Inside the crawler's sealed camera pod, a small board camera needs a holder that puts its lens just behind the window. Five a year. The pod's room is 60 mm wide, 58 mm high and 52 mm deep from back wall to window, with 4 mm corners. Its middle lies 2 mm above the lens axis.

The camera is a 34 x 34 mm board with holes on a 28 mm square, and stands 30 mm tall from its back to the lens's front. It weighs 14 g. Its 3 mm lead comes through the back wall, 12 mm below the lens axis and 12 mm to the right, seen from the window. Round the lead's hole a potting cup, 12 mm across, stands 10 mm into the room. A silica gel sachet of 22 x 16 x 5 mm must go in as well. The holder is bonded in before the window, and stays dry.

A block that fills the room needs no aligning, so the cradle is 59.5 x 57.5 mm, 0.25 mm clear all round, and 51.8 mm deep. It is printed in PETG on its back. As it stays dry and carries 14 g, a light infill of 15 per cent will do.

The camera stands 18 mm above the back, in a recess of 42 x 40 mm. That puts the lens 4 mm behind the window. Two screws in opposite corners hold the board, in 2.4 mm pilot holes 10 mm deep.

A slanting slot, 16 mm wide, runs through the floor under the board. One end lies over the lead's hole and clears the cup by 2 mm all round, and the lead has 8 mm between cup and board to bend. The gel's pocket is in the back face and breaks into the slot at one corner, so the sachet reaches the air round the camera.

The model, in build123d:

```python
"""Camera cradle. The blue frame behind the window. It stands on the pod's back wall, z toward the window."""

import math
from build123d import *

LEFT, RIGHT = SIDES = (-1, 1)
UP = (0, 0, 1)
STANDING, HANGING = (Align.CENTER, Align.CENTER, Align.MIN), (Align.CENTER, Align.CENTER, Align.MAX)
PILOT = 2.4
SHORT = 10
PLAY = 0.3
POD_L = 60
POD_W = 68
POD_H = 70
POD_WALL = 4
POD_SILL = 8
PANE_T = 4
CRADLE_L, CRADLE_BACK, CAMERA_HOLES = POD_L - PANE_T - POD_WALL - 0.2, 18, [(s * 14, s * 14) for s in SIDES]
DRIER, DRIER_AT = (22, 16, 5), (14, 16)


def bar(a, b, width, mode=Mode.ADD):
    """A round-ended bar from a to b, in the open sketch."""
    with Locations(((a[0] + b[0]) / 2, (a[1] + b[1]) / 2)):
        SlotCenterToCenter(math.dist(a, b), width, rotation=math.degrees(math.atan2(b[1] - a[1], b[0] - a[0])), mode=mode)


def holes(places, d, depth, over=0):
    """Holes from `over` above each place to `depth` below it, in the open part."""
    with Locations(*[place * Pos(0, 0, over) for place in places]):
        Cylinder(d / 2, depth + over, align=HANGING, mode=Mode.SUBTRACT)


def pod_room(gap=0):
    with BuildSketch() as room:
        with Locations((0, (POD_SILL - POD_WALL) / 2)):
            RectangleRounded(POD_W - 2 * POD_WALL - gap, POD_H - POD_WALL - POD_SILL - gap, 4)
    return room.sketch


with BuildPart() as cradle:
    extrude(pod_room(0.5), CRADLE_L, dir=UP)
    chamfer(cradle.edges().group_by(Axis.Z)[0], 0.6)
    with BuildSketch(Plane.XY.offset(CRADLE_BACK)):
        RectangleRounded(42, 40, 2)
    extrude(amount=CRADLE_L, mode=Mode.SUBTRACT)
    holes([Pos(x, y, CRADLE_BACK) for x, y in CAMERA_HOLES], PILOT, SHORT)
    with BuildSketch():  # way for the lead
        bar((-12, 12), (12, -12), 16)
    extrude(amount=CRADLE_BACK, mode=Mode.SUBTRACT)
    with Locations(DRIER_AT):  # pocket for the silica gel
        Box(*(size + PLAY for size in DRIER), align=STANDING, mode=Mode.SUBTRACT)

result = cradle.part
```
